- Job: joins an engine stand's rear frame to its folding front leg, and houses the leg when it is down.
- Datum: rear end, underside, mid-width. The rear end is welded to a flat plate.
- Leg: tube 50 wide, 75 high. Its M12 pivot is 166 mm forward and 43.5 up.
- A 12 mm pin locks the leg at 284 forward, 43.5 up when down, and at 155.6 forward, 94.5 up when folded.
- A deck plate, 52 × 119 × 10 mm, is welded in from the rear end, its top 80 up.
- A small caster hangs underneath on an M12 stem, 249 forward. Its nut sits on the channel's floor, and a 35 mm hole in the lowered leg's underside clears it.
- Load: the lowered leg pushes up with 8.7 kN at its lock pin and down with 6.9 kN at the pivot.
- Garage use, with oil about; 3,000 a year.

The leg has to swing between two walls and be pinned through both, so this is an open-topped U, 300 mm long. The 52 mm gap leaves 1 mm each side of the leg. The lowered leg's underside is 6 mm up, so a 5 mm floor just clears it.

I use 5 mm S235, which takes the 5 mm inside bends. The blank is laser-cut and pressed in a U-die. The pivot and lock holes, 12.5 mm, are drilled through both walls after pressing so that they line up.

Walls 75 mm high are enough for bending: the net 1.8 kN acts as if 738 mm forward, so at the deck's front edge 1,800 × 619 / 12,700 = 88 MPa. Only the folded lock hole lies above them, so each wall rises there into an ear 42 mm wide with 17 mm corner radii. The short step between deck and ear is the weak spot, and needs a proof load.

CAD program (OpenSCAD, mm):

```openscad
// Channel.

$fn = 96;

TUBE_W = 50;
TUBE_H = 75;
T = 5;  // bent plate; its inside bend radius is the same
BOLT_HOLE = 13;
PIN_HOLE = 12.5;
WHEEL_D = 76;
AXLE_DROP = 68;
BASE_Z = WHEEL_D / 2 + AXLE_DROP;
BEAM_Z = BASE_Z + TUBE_H / 2;
CHANNEL_L = 300;
CHANNEL_GAP = TUBE_W + 2;
CHANNEL_W = CHANNEL_GAP + 2 * T;
CHANNEL_Y = -TUBE_W / 2 - T;
PIVOT_Y = -196;
PIVOT_Z = BEAM_Z + T + 1;
LEAN = 11.5;  // the folded leg, past square to the channel
// lock holes, from the pivot
EAR_AT = 52;
NOSE_AT = 118;
EAR_W = 42;
EAR_R = 17;
CLEAR_AT = 83;
SMALL_Y = PIVOT_Y - CLEAR_AT;

// [y, z] in the channel's own frame
PIVOT = [PIVOT_Y - CHANNEL_Y, PIVOT_Z - BASE_Z];
EAR = PIVOT + EAR_AT * [sin(LEAN), cos(LEAN)];
NOSE = PIVOT - [NOSE_AT, 0];

// Upright rectangle with its two bottom corners rounded.
module trough(width, height, r) {
    hull() {
        for (side = [-1, 1])
            translate([side * (width / 2 - r), r])
                circle(r);
        translate([-width / 2, r])
            square([width, height - r]);
    }
}

module u_channel(gap, height) {
    rotate([90, 0, 0])
        linear_extrude(CHANNEL_L)
            difference() {
                trough(gap + 2 * T, height, 2 * T);
                translate([0, T])
                    trough(gap, height, T);
            }
}

// Side view of the channel, with the ear that takes the lock pin.
module channel_wall() {
    ear_y = EAR[0];
    root_r = T / 2;

    rotate([90, 0, 90])
        linear_extrude(2 * CHANNEL_W, center = true) {
            translate([-CHANNEL_L, 0])
                square([CHANNEL_L, TUBE_H]);

            // ear
            hull() {
                for (side = [-1, 1])
                    translate([ear_y + side * (EAR_W / 2 - EAR_R), EAR[1]])
                        circle(EAR_R);
                translate([ear_y - EAR_W / 2, TUBE_H - T])
                    square([EAR_W, EAR[1] - TUBE_H + T]);
            }

            // fillets at the root of the ear
            difference() {
                translate([ear_y - EAR_W / 2 - root_r, TUBE_H - T])
                    square([EAR_W + 2 * root_r, T + root_r]);
                for (side = [-1, 1])
                    translate([ear_y + side * (EAR_W / 2 + root_r), TUBE_H + root_r])
                        circle(root_r);
            }
        }
}

module pin_holes() {
    for (p = [PIVOT, EAR, NOSE])
        translate([0, p[0], p[1]])
            rotate([0, 90, 0])
                cylinder(h = 2 * CHANNEL_W, d = PIN_HOLE, center = true);
}

module bolt_hole() {
    translate([0, SMALL_Y - CHANNEL_Y, 0])
        cylinder(h = 4 * T, d = BOLT_HOLE, center = true);
}

difference() {
    intersection() {
        u_channel(CHANNEL_GAP, EAR[1] + EAR_R + T);
        channel_wall();
    }
    pin_holes();
    bolt_hole();
}
```
